- Lifts a sliding steel sealing strip, 25 × 0.15 mm, from a fixed deck into a tunnel through a moving carriage, so that strip and carriage never touch.
- Heights are from the deck. The seat is 29 mm wide and runs 25 mm inward from the carriage's end face. It has a 13 mm wide ledge at height 1, along the inner 17 mm.
- The tunnel behind has its floor at 4 and its roof at 8.5, with 2 mm corners. The roof and its corners run on over the seat to the end face.
- The seat's back wall has a free hollow from the ledge up to the tunnel floor, 10 mm wide, 3 mm high and 0.6 deep, with 3 mm lower corners.
- A cap covers the end face from height 3.9 upward and can hold the part in.
- The strip runs dry at up to 880 mm/s. Keep it 0.5 mm or more above the tunnel floor, and bend it no tighter than 30 mm radius.
- It must come out by hand once the cap is off.
- 4,000 a year.

Dry steel sliding at 880 mm/s calls for a slippery plastic, and 4,000 a year pays for a small mould. I choose acetal.

The crest stands 3.8 mm above the underside. On the ledge that is height 4.8, so the strip clears the tunnel floor by 0.8 mm. A 9° ramp leads up to it, and the crest is rounded to 39.9 mm, well above the strip's limit.

Two cheeks, 26 mm apart at the root, guide the strip with 0.5 mm a side. They are 6.2 mm high, so the tunnel's rounded upper corners hold the shoe down and the cap holds it in. No screw is needed. Overall it is 28.7 × 24.7 mm, 0.3 mm less than the seat both ways.

The mould parts at the underside, and the cheeks have 1° of draft. Three pockets, 1.6 mm deep, leave 2.2 mm under the crest and keep the wall even. The gate sits at the back, where the hollow takes its scar.

The part in build123d (millimetres):

```python
"""Strip shoe.

The underside lies at z = 0, which is height 1 from the deck, and the back at y = 0; y runs toward the carriage's end face."""

import math
from build123d import *

DECK_Z = 55  # the deck, here measured from the machine bed
GAP = 1  # between the carriage and what stands still
CORNER_R = 0.5  # on the ramp's lower edge and the pockets' inner edges
STRIP_T = 0.15
STRIP_BEND_R = 40
CARRIAGE_L = 200
PLATE_Z = DECK_Z + GAP
TUNNEL_W = 29
TUNNEL_Z = 59
SHOE_SEAT_L, SHOE_PLAY, SHOE_RAMP_L, SHOE_WALL, SHOE_CHEEK_H, SHOE_DRAFT = 25, 0.15, 20, 1.35, 6.2, 1
SHOE_POCKET, SHOE_POCKET_PITCH = (7, 8, 1.6), 8.6  # cored underneath: width, length, depth
SHOE_SEAT_Y = CARRIAGE_L / 2 - SHOE_SEAT_L
SHOE_Y = SHOE_SEAT_Y + SHOE_PLAY
SHOE_WEAR = 0.8  # the crests stand so far above the tunnels' floors
STRIP_CREST, RAMP_ANGLE = 80, 9
STRIP_LIFT = TUNNEL_Z + SHOE_WEAR - DECK_Z
STANDING = (Align.CENTER, Align.MIN)


def row(pitch, count):
    return [pitch * (k - (count - 1) / 2) for k in range(count)]


def rounded(corners, radius=0):
    """A polygon; a corner's third number is its radius, in place of the common one."""
    radii = {c[:2]: c[2] if len(c) > 2 else radius for c in corners}
    with BuildSketch() as shape:
        Polygon(*radii, align=None)
        for r in sorted(set(radii.values()) - {0}):
            fillet([v for v in shape.vertices() if any(q == r and math.dist(p, (v.X, v.Y)) < 1e-6 for p, q in radii.items())], r)
    return shape.sketch


def shoe_body():
    """What the cavity forms: a round-crested ramp between two cheeks, which the tunnel holds down and the end cap holds in."""
    width, length, high = TUNNEL_W - 2 * SHOE_PLAY, SHOE_SEAT_L - 2 * SHOE_PLAY, DECK_Z + STRIP_LIFT - PLATE_Z
    crest, lean = STRIP_CREST - SHOE_Y, math.tan(math.radians(SHOE_DRAFT))
    nose = high - (SHOE_RAMP_L - crest) * math.tan(math.radians(RAMP_ANGLE))
    with BuildPart() as body:
        with BuildSketch(Plane.YZ):
            add(rounded([(0, 0), (SHOE_RAMP_L + nose * lean, 0), (SHOE_RAMP_L, nose, CORNER_R), (crest, high, STRIP_BEND_R - STRIP_T / 2), (high * lean, high, 0.8)]))
        extrude(amount=(width - SHOE_WALL) / 2, both=True)
        with BuildSketch():
            with GridLocations(width - SHOE_WALL, 0, 2, 1):
                Rectangle(SHOE_WALL, length, align=STANDING)
        extrude(amount=SHOE_CHEEK_H, taper=SHOE_DRAFT)
    return body.part


def shoe_pockets():
    """What the core forms: three pockets that keep the wall under the crest even."""
    width, length, deep = SHOE_POCKET
    with BuildPart() as pockets:
        with BuildSketch():
            with Locations(*[(x, SHOE_WALL + length / 2) for x in row(SHOE_POCKET_PITCH, 3)]):
                RectangleRounded(width, length, 1)
        extrude(amount=deep, taper=2 * SHOE_DRAFT)
        fillet(pockets.edges().group_by(Axis.Z)[-1], CORNER_R)
    return pockets.part


with BuildPart() as shoe:
    add(shoe_body())
    add(shoe_pockets(), mode=Mode.SUBTRACT)

result = shoe.part
```
